Design the sheet for a servo motor's stator. 300 of them make a stack 150 mm long, so we need 900,000 a year.

The stack is shrunk into an aluminium housing with a 170.00 bore, heated to 180 °C. It must still grip at 110 °C with no pin. The rotor inside has six poles and turns at up to 3,000 rpm. It measures 104.4 across, and 104.8 over two rings, one of which passes through at assembly. Its gap field is about 0.365 T over 50° of each 60° pole.

The winding has three phases, each of six coils with 12 turns of 5.3 mm², one coil side to a slot; lined slots fill to about 40% copper. The stack is skewed by one slot pitch on a mandrel whose 3 mm key guides the outer edge, at 105° from the x axis.

Three phases of six coils have 36 sides, hence 36 slots. Twelve turns of 5.3 mm² are 64 mm² of copper, so each slot has about 158 mm². The slots widen outward, which keeps the teeth 4.0 mm wide all the way. A tooth then carries 0.365 × 9.25 / 4.0 = 0.84 T, and the 8.1 mm of iron behind the slots about 1.0 T.

The field turns over at 150 Hz, so 0.5 mm coated M400-50A is thin enough. At this volume it is stamped in a progressive die.

The outside is 170.25 mm. At 110 °C the housing has outgrown the steel by 170 × 11.7e-6 × 90 = 0.18 mm, and 0.07 mm of grip is left. Limits of +0.10 and −0.02 protect that side. The bore is 106 mm, 0.8 a side over the rotor and 0.6 over its rings. The key's notch lies behind a tooth, where the iron is deepest.

CAD program (build123d, mm):

```python
"""Stator lamination."""

from build123d import *

STATOR_R = 85
BORE_R = 53
SHRINK = 0.25  # on the diameter: the stack goes into a housing at 180 C, and 0.07 is left at 110 C
SHEET = 0.5
SLOTS = 36
SLOT_HALF = [(BORE_R - 1, 1.5), (54.2, 1.5), (55.2, 2.8), (77, 4.7, 3.5)]
NOTCH_HALF = [(STATOR_R - 1.5, 1.5, 0.5), (STATOR_R + 1, 1.5)]
WAY_ANGLE = 105


def outline(corners, plane=Plane.XY):
    """A face through corners; a third number rounds that corner."""
    with BuildSketch(plane) as face:
        with BuildLine():
            FilletPolyline(*[c[:2] for c in corners], radius=[c[2] if len(c) > 2 else 0 for c in corners], close=True)
        make_face()
    return face.sketch


def both_sides(half):
    """An outline that is symmetric about x, from its upper half."""
    return [(x, -y, *r) for x, y, *r in half] + half[::-1]


def lamination_face(outer, bore, slots, slot_half, notch_half, notch_angle):
    with BuildSketch() as face:
        Circle(outer)
        Circle(bore, mode=Mode.SUBTRACT)
        with PolarLocations(0, slots):
            add(outline(both_sides(slot_half)), mode=Mode.SUBTRACT)
        with Locations(Rot(Z=notch_angle)):
            add(outline(both_sides(notch_half)), mode=Mode.SUBTRACT)
    return face.sketch


STATOR_SHEET = (STATOR_R + SHRINK / 2, BORE_R, SLOTS, SLOT_HALF, NOTCH_HALF, WAY_ANGLE)

with BuildPart() as sheet:
    extrude(lamination_face(*STATOR_SHEET), SHEET)

result = sheet.part
```
